- Keeps a road wheel on its fixed axle and closes the middle of the wheel's visible face.
- Datum: the axle's end face, a 7 mm land tapped M4, 10 mm deep.
- The wheel's hub ends 0.3 mm inboard of that face and must turn freely. The hub is 11.8 mm across there.
- Around it is a recess in the wheel, 32 mm across at its floor, which lies level with the hub's end and turns with it. The wheel's face stands 5.2 mm outboard of the datum.
- Worst load: 24 N outward, the cleaner hanging by one wheel.
- Full sun and chlorinated water.
- The owner may remove it with a common screwdriver.
- 200,000 a year.

The cap is a stationary washer that also has to look finished. ASA keeps its colour in the sun, and injection moulding gives the visible face directly.

Its flat middle is clamped to the axle's end by an M4 screw and a 9 mm washer. The wheel keeps its 0.3 mm of play because the cap rests on steel, not on the hub. The flat reaches 15.2 mm across and so covers the 11.8 mm hub that pushes against it.

At 31 mm across it clears the recess by 0.5 mm all round, and at 5.2 mm high it lies level with the wheel's face. A ring-shaped groove underneath leaves walls of about 2 mm, so the face does not sink.

The screw sits in a well with a 2.2 mm floor. Floor, washer and head add up to 6.1 mm, so the head stands 0.9 mm proud; I accept that to keep the floor thick.

CAD program (CadQuery, mm):

```python
"""Hub cap."""

import cadquery as cq

CROWN_TOP = 34
CAP_D, CAP_SEAT = 31, 28.5
END_PLAY = 0.3


def turned(outline):
    """A body of revolution about z from points (radius, z)."""
    return cq.Workplane("XZ").polyline(outline).close().revolve(360, (0, 0), (0, 1))


top, r = CROWN_TOP - CAP_SEAT - END_PLAY, CAP_D / 2
cap = turned([(2.2, 0), (7.6, 0), (7.9, top - 2), (r - 2.1, top - 2), (r - 1.9, 0), (r, 0), (r - 0.1, top - 0.5), (r - 0.6, top), (6.4, top), (5.6, 2.2), (2.2, 2.2)])

result = cap
```
